- Closes the line and neutral openings of a BS 1363 socket until a plug's earth pin opens them.
- Datum: midway between those openings; Y up; Z = 0 on the ribs behind the shutter.
- Openings: 7.0 x 4.6 mm, centred at X 11.1 and -11.1. Their skirts end at Z 4.9.
- Earth pin: 4 mm wide, lower edge at Y 18.2, and 5 mm longer than the other two.
- Guide ribs 8.0 mm apart run from Y 2.9 to 17.4. Their lower ends stop the shutter shut; another rib at Y -8.9 stops it open. Ribs in front leave 6.8 mm of depth.
- Return spring: 3.5 mm outside, 0.3 mm wire, axis at X 0, Z 1.85, foot at Y -4, 17 mm long when shut. It pushes up with 1.1 N shut and 2.1 N open.
- Works in any position, next to live clips; 500,000 a year.

The shutter is a T in flame-retardant nylon 6. Its arms are 30.6 mm across and 5.7 mm high at the face, so they overlap each opening by about 0.5 mm above and below. They lie 0.1 mm behind the skirts.

The earth pin arrives first and meets a ramp of about 46 degrees on the stem. The ramp's tip is at Y 23.7 and the pin's lower edge at 18.2, so the shutter is driven down 5.5 mm. The arms then clear the openings by some 0.3 mm, with 0.5 mm left to the stop.

The stem is 7.6 mm wide and runs between the guide ribs. It is forked, and the spring lies in the fork on a 2.4 mm pin, which keeps it from buckling and lets both go in as one. The pin is 9 mm long, which leaves 2 mm to the spring's foot at full travel.

The arms are cored from behind, which leaves side walls of about 1.2 mm and a 1.5 mm face.

The part in FreeCAD (millimetres):

```python
"""Shutter, drawn shut. The point midway between the openings is at Y = 20 here, and Z = 0 is the shutter's back, 0.1 mm in front of the ribs behind it."""

import FreeCAD as App
import Part
from FreeCAD import Vector
from math import radians, tan

DRAFT = 0.6
PLAY = 0.1
SOCKET_Y = 20
SHUTTER_FACE = 26
RAMP_TIP = 43.7
SHUTTER_BACK, SHUTTER_DEPTH, ARM, FORK, RAMP_WIDTH = 21.2, 6.6, (30.6, 5.8), (4.2, 7.6), 3.8
SPRING_D = 3.5
SPRING_FOOT = 16
SPRING_LENGTH = 17
BRIDGE = 37.4
SPRING_PIN = (2.4, 9)


def drafted(d, depth):
    """The size of a post that is d across at its tip, so far below the tip."""
    return d + 2 * depth * tan(radians(DRAFT))


def rib(places, size, tip):
    """Drafted ribs, pads or cored pockets from Z = 0 to tip, of that size at the tip."""
    x2, y2 = [side / 2 for side in size]
    x1, y1 = [drafted(side, tip) / 2 for side in size]
    post = Part.makeWedge(-x1, 0, -y1, -y2, -x2, x1, tip, y1, y2, x2)
    post = post.rotated(Vector(0, 0, 0), Vector(1, 0, 0), 90)
    return Part.makeCompound([post.translated(Vector(x, y, 0)) for x, y in places])


def prism(points, direction):
    """A closed polygon, extruded."""
    return Part.Face(Part.makePolygon(points + points[:1])).extrude(direction)


left = SOCKET_Y - ARM[1] / 2
seat, arm = SPRING_FOOT + SPRING_LENGTH, SHUTTER_FACE - PLAY - SHUTTER_BACK
slot = FORK[0] / 2
reach = ARM[0] / 2 - slot - 0.5
arms = [(way * (ARM[0] - reach) / 2, SOCKET_Y) for way in (-1, 1)]

# ramp for the earth pin
ramp = prism(
    [
        Vector(-RAMP_WIDTH, BRIDGE + 0.4, SHUTTER_DEPTH),
        Vector(-RAMP_WIDTH, RAMP_TIP + 0.5, 0),
        Vector(-RAMP_WIDTH, RAMP_TIP + 0.5, SHUTTER_DEPTH),
    ],
    Vector(2 * RAMP_WIDTH, 0, 0),
)
spring_pin = Part.makeCylinder(
    SPRING_PIN[0] / 2, SPRING_PIN[1] + 0.5, Vector(0, seat + 0.5, SPRING_D / 2), Vector(0, -1, 0)
)

# the fork's slot widens towards the front, with conical corners at the seat
flare = SHUTTER_DEPTH * tan(radians(DRAFT))
gap = prism(
    [
        Vector(-slot, left - 1, 0),
        Vector(slot, left - 1, 0),
        Vector(slot + flare, left - 1, SHUTTER_DEPTH),
        Vector(-slot - flare, left - 1, SHUTTER_DEPTH),
    ],
    Vector(0, seat - left + 1, 0),
)
gap_end = prism(
    [
        Vector(-slot, seat, 0),
        Vector(-slot, seat + flare, SHUTTER_DEPTH),
        Vector(-slot, seat, SHUTTER_DEPTH),
    ],
    Vector(2 * slot, 0, 0),
)
corner = Part.makeCone(0, flare, SHUTTER_DEPTH, Vector(slot, seat, 0), Vector(0, 0, 1), 90)
corners = [corner, corner.mirror(Vector(0, 0, 0), Vector(1, 0, 0))]

shutter = rib([(0, (left + BRIDGE) / 2)], (FORK[1] - 2 * flare, BRIDGE - left - 2 * flare), SHUTTER_DEPTH)
shutter = shutter.cut([gap, gap_end] + corners)
shutter = shutter.fuse(rib(arms, (reach, ARM[1] - PLAY), arm))
shutter = shutter.cut(rib(arms, (reach - 2.4, ARM[1] - 2.5), arm - 1.5))
shutter = shutter.fuse(rib([(0, (BRIDGE + RAMP_TIP) / 2 - 0.5)], (RAMP_WIDTH, RAMP_TIP - BRIDGE + 1), SHUTTER_DEPTH))
shutter = shutter.cut(ramp)
shutter = shutter.cut(rib([(0, (seat + BRIDGE) / 2)], (FORK[1] - 3, BRIDGE - seat - 2.6), SHUTTER_DEPTH - 1.5))
shutter = shutter.cut(rib([(0, BRIDGE + 0.3)], (RAMP_WIDTH - 2.4, 5), 2))
shutter = shutter.fuse(spring_pin)

result = shutter.removeSplitter()
Part.show(result)
```
